An encoder rides on the end of a motor shaft in its own bearings. Its body must not turn, yet must follow the shaft as the motor warms.

Datum: the encoder body's front face, on the shaft axis; x runs sideways.

- The body has two M2.5 threads at x = ±13.5, in a raised boss of 16.5 mm radius. Beyond it the face is 1 mm further back. The body is 56 mm across.
- The motor's end plate lies 4.0 mm in front, with 3.4 mm holes at x = ±32 over M3 threads in the motor's bracket. The plate is 76 mm across and 2 mm thick.
- A 12 mm shaft turns in the middle, and with it the front bearing's inner ring, about 14.9 mm across and flush with the encoder's front face.
- Axial movement is about 0.16 mm, either way. The bearings are preloaded with only 15 N, and the reaction should stay well below that.
- No play in rotation: one count is 1/131,072 of a turn.
- The M3 screws are reached from behind the encoder.
- 6,000 a year, about 90 °C.

Soft along the axis and stiff in rotation describes a thin flat strip. The tether is 0.2 mm stainless spring steel, blanked and pierced in one stroke, then bent.

Its middle screws to the encoder's boss. Each end steps down 3.8 mm at x = 27.4, so its foot lies on the end plate. Between the boss's edge and the step, about 11 mm of 12 mm wide strip is free to bend. The two legs together give at most about 29 N/mm, reckoned with the step as rigid; it bends a little too, which softens them. So 0.16 mm costs under 5 N against the 15 N preload. The step back in the encoder's face lets them bend both ways.

Sideways the same strip works on edge, 12 mm deep, and all four screws clamp it without a sliding joint, so there is no play.

The middle widens to 24 mm around a 16 mm bore, which clears the shaft by 2 mm and the bearing's inner ring by 0.55 mm. Overall length is 73 mm, inside the 76 mm plate, and the M3 heads stand outside the encoder's body.

CAD program (CadQuery, mm):

```python
"""Encoder tether."""

import math
import cadquery as cq

CLEAR = {2.5: 2.9, 3: 3.4, 4: 4.5, 5: 5.5}  # clearance holes
FRAME_AT, FRAME_L = 14.5, 192.5
BRACKET_AT = FRAME_AT + FRAME_L
REGISTER_TOP = 19
CAP_AT = BRACKET_AT + REGISTER_TOP
CAP_T = 2
CAP_PCD = 64
ENCODER_AT = 232
TETHER_T, TETHER_W, TETHER_FOOT_W, TETHER_L, TETHER_BORE = 0.2, 24, 12, 73, 16
TETHER_SCREW_X, TETHER_STEP_X, TETHER_BEND_R = 13.5, 27.4, 0.8


def polar(radius, angle):
    return radius * math.cos(math.radians(angle)), radius * math.sin(math.radians(angle))


def circle_of(pcd, count, start=0):
    return [polar(pcd / 2, start + 360 * k / count) for k in range(count)]


def mirrored(half):
    return [*half, *[(p[0], -p[1], *p[2:]) for p in half[::-1] if abs(p[1]) > 1e-6]]


CAP_SCREWS = circle_of(CAP_PCD, 4)
TETHER_SCREWS = [(TETHER_SCREW_X, 0), (-TETHER_SCREW_X, 0)]


def folded_strip(thickness, inner_radius):
    """The folded strip, from half of its section."""
    outer_radius = inner_radius + thickness
    outside = TETHER_STEP_X + thickness / 2
    inside = TETHER_STEP_X - thickness / 2
    return (
        cq.Workplane("XZ")
        .moveTo(0, 0)
        .lineTo(outside - outer_radius, 0)
        .tangentArcPoint((outer_radius, -outer_radius))
        .lineTo(outside, inner_radius - TETHER_DROP)
        .tangentArcPoint((inner_radius, -inner_radius))
        .lineTo(TETHER_L / 2, -TETHER_DROP)
        .lineTo(TETHER_L / 2, -TETHER_DROP - thickness)
        .lineTo(inside + outer_radius, -TETHER_DROP - thickness)
        .tangentArcPoint((-outer_radius, outer_radius))
        .lineTo(inside, -outer_radius)
        .tangentArcPoint((-inner_radius, inner_radius))
        .lineTo(0, -thickness)
        .mirrorY()
        .extrude(TETHER_W, both=True)
    )


TETHER_DROP = ENCODER_AT - TETHER_T - CAP_AT - CAP_T
TETHER_PLAN = [(TETHER_L / 2, TETHER_FOOT_W / 2, 2), (TETHER_SCREW_X + 3, TETHER_FOOT_W / 2, 3), (TETHER_BORE / 2 - 2, TETHER_W / 2, 6)]

half = [*TETHER_PLAN, *[(-x, y, r) for x, y, r in TETHER_PLAN[::-1]]]
plan = (
    cq.Workplane("XY")
    .polyline([p[:2] for p in mirrored(half)])
    .close()
    .extrude(2 * TETHER_DROP, both=True)
)
for x, y, r in TETHER_PLAN:
    plan = plan.edges("|Z").filter(lambda e: abs(abs(e.Center().x) - x) < 1e-4).fillet(r)

tether = (
    folded_strip(TETHER_T, TETHER_BEND_R)
    .intersect(plan)
    .copyWorkplane(cq.Workplane("XY"))
    .hole(TETHER_BORE)
    .pushPoints(TETHER_SCREWS)
    .hole(CLEAR[2.5])
    .pushPoints(CAP_SCREWS[::2])
    .hole(CLEAR[3])
)

result = tether
```
